Most of the power and control gear of a cooking machine goes on one upright plate, wired on the bench and then lifted in from the side.

Four tabs with M5 threads wait for it, at the corners of a rectangle 464.8 mm wide and 640 mm high. From the lower front one, posts stand 17 mm to the front and 481.8 mm to the rear. The cabinet floor is 49 mm below and the wok's bearing plate begins 705 mm above.

It carries about 16 kg:
- an inverter, 380 x 240 mm, on four M6 screws at 340 x 260 mm. A fan at the rear, 115 mm above the datum, blows through its heat sink;
- two DIN rails, 480 and 304 mm long, with devices up to 125 and 130 mm high;
- a controller board on four M3 standoffs at 150 x 90 mm;
- an earth bar on two M4 screws, 102 mm apart.

Some leads must pass to the back, and the plate needs an earth point.

Two people lift this plate in fully wired, so I save weight where it is easy. In 3.04 mm 5052 aluminium it weighs 2.8 kg; steel of that thickness would be over 8. With its load that makes 18.8 kg, which on four M5 screws is only 46 N each.

It is a flat laser-cut blank, 491 x 700 mm, which leaves about 4 mm to each post. The inverter is the heaviest piece and goes lowest, centred 115 mm up, in line with the fan. Above it come the earth bar, the long rail and then the short one, with the board beside it. Between the devices on the two rails some 70 mm stays free for wires. The 30 mm hole for the rear leads opens into that lane.

Inverter, rails and earth bar screw into self-clinching nuts, M6 and M4, so nobody has to reach behind the plate once it is in. The board's standoffs press in likewise. A 6 mm hole near the earth bar takes the earth stud.

The model, in CadQuery:

```python
"""Mounting plate. x runs to the rear, y up and z out of the face that carries the gear; the lower front tab's screw is at (187, 240)."""

import cadquery as cq

SKIN = 1.21
P3 = 3.04
CLEAR = {3: 3.4, 4: 4.5, 5: 5.5, 6: 6.6, 8: 9}
CLINCH = {3: (4.2, 6.3, 1.5), 4: (5.4, 7.9, 2), 6: (8.7, 11, 4)}  # self-clinching nuts: hole, body, height
DEPTH = 710
TUBE = 40
POST_Y = (150, DEPTH - SKIN - TUBE / 2)
GROMMET_HOLE = 30
PANEL_Y = (174, 665)
PANEL_Z = (205, 905)
PANEL_PORT = (540, 690)
PANEL_SCREWS = tuple((y, z) for y in (POST_Y[0] + 37, POST_Y[1] - 37) for z in (240, 880))
INVERTER_AT = (440, 355)
INVERTER_PITCH = (340, 260)
DIN_RAILS = {"power": (420, 590, 480), "drive": (508, 790, 304)}
EARTH_BAR_AT = (604, 510)
EARTH_BAR_SCREWS = 102
CONTROLLER_AT = (265, 790)
CONTROLLER = (160, 100)
BOARD_INSET = 5
PANEL_EARTH_AT = (645, 484)


def corners(w, h=None, centre=(0, 0)):
    return [(centre[0] + i * w / 2, centre[1] + j * (h or w) / 2) for i in (-1, 1) for j in (-1, 1)]


def board_holes(size, centre=(0, 0)):
    return corners(size[0] - 2 * BOARD_INSET, size[1] - 2 * BOARD_INSET, centre)


def din_screw_places():
    return [(y + k * (length / 2 - 8), z) for y, z, length in DIN_RAILS.values() for k in (-1, 0, 1)]


def earth_bar_screws(centre=(0, 0)):
    return [(centre[0] + side * EARTH_BAR_SCREWS / 2, centre[1]) for side in (-1, 1)]


result = (
    cq.Workplane("XY")
    .moveTo(sum(PANEL_Y) / 2, sum(PANEL_Z) / 2)
    .rect(PANEL_Y[1] - PANEL_Y[0], PANEL_Z[1] - PANEL_Z[0])
    .extrude(-P3)
    .edges("|Z")
    .fillet(5)
    .pushPoints(PANEL_SCREWS)
    .hole(CLEAR[5])
    .pushPoints(corners(*INVERTER_PITCH, INVERTER_AT))
    .hole(CLINCH[6][0])
    .pushPoints([*din_screw_places(), *earth_bar_screws(EARTH_BAR_AT)])
    .hole(CLINCH[4][0])
    .pushPoints(board_holes(CONTROLLER, CONTROLLER_AT))
    .hole(4.2)
    .pushPoints([PANEL_PORT])
    .hole(GROMMET_HOLE)
    .pushPoints([PANEL_EARTH_AT])
    .hole(6)
)
```
